A rubber track is tightened by sliding its end wheel along a slot. We need the piece that connects the wheel's axle to the adjusting rod: four on a machine, 1,200 a year.

It lies against the flat outer face of the track beam. The axle's M12 bolt passes through it square to that face, with a 24 mm washer under the head, and clamps everything once the track is tight. The rod is M10, parallel to the beam with its axis 16 mm off the face. It comes from the machine's middle and pushes the axle outward with about 1 kN while the tension is set. A lock nut goes on the rod.

Nothing may stand more than 28 mm off the beam's face, which is where the track's edge lies. A socket must reach the M12 head. Mud and stones get everywhere here.

The two threads are at right angles, so the part is an angle: 4 mm S235, laser cut and bent once. One leg lies on the beam with a 13 mm hole for the axle's bolt. The other stands up across the rod and is tapped M10, 16 mm from the beam's face. I drill and tap it after bending, so the bend's tolerance doesn't shift the thread.

Four millimetres holds fewer than three turns of M10, so the lock nut bears on this leg and shares the thrust. At 30 mm wide the leg has a section modulus of 80 mm³. Just above the bend, 1 kN at 8 mm gives 100 MPa. The moment is greatest where the flat leg meets the bend: 1 kN at 14 mm gives 175 MPa there, and the thrust itself adds 8 MPa. That makes 183 MPa against a yield of 235 MPa, so it holds.

The upright's inner face is 23 mm from the bolt's axis and the flat ends at 19 mm, so washer and socket fit. The leg is 27 mm tall, inside the track's edge.

The model, in FreeCAD:

```python
"""Tension clip."""

import math

import FreeCAD as App
import Part
from FreeCAD import Vector

PLATE = 4
CLEAR = {3: 3.4, 4: 4.5, 5: 5.5, 6: 6.6, 8: 9, 10: 11, 12: 13}
TENSION_OUT = 16
TENSION_H = 30
CLIP_BACK, CLIP_REACH, CLIP_OUT = 16, 27, 27


def folded(back, reach, out, t, r):
    """The section of a sheet of thickness t that runs along x and turns up, bent at the inner radius r."""
    y = -TENSION_H / 2
    cx, cz = reach - t - r, t + r  # centre of the bend
    s = math.sqrt(0.5)

    def bend(radius):
        return Part.Arc(
            Vector(cx, y, cz - radius),
            Vector(cx + radius * s, y, cz - radius * s),
            Vector(cx + radius, y, cz),
        ).toShape()

    outer = [Vector(cx, y, 0), Vector(-back, y, 0), Vector(-back, y, t), Vector(cx, y, t)]
    upper = [Vector(reach - t, y, cz), Vector(reach - t, y, out), Vector(reach, y, out), Vector(reach, y, cz)]
    edges = [Part.LineSegment(a, b).toShape() for a, b in zip(outer, outer[1:])]
    edges.append(bend(r))
    edges += [Part.LineSegment(a, b).toShape() for a, b in zip(upper, upper[1:])]
    edges.append(bend(r + t))
    return Part.Face(Part.Wire(edges))


x = CLIP_REACH - PLATE / 2
part = folded(CLIP_BACK, CLIP_REACH, CLIP_OUT, PLATE, PLATE).extrude(Vector(0, TENSION_H, 0))
part = part.cut(Part.makeCylinder(CLEAR[12] / 2, PLATE))
part = part.cut(Part.makeCylinder(5, PLATE, Vector(x - PLATE / 2, 0, TENSION_OUT), Vector(1, 0, 0)))  # M10

result = part
Part.show(result)
```
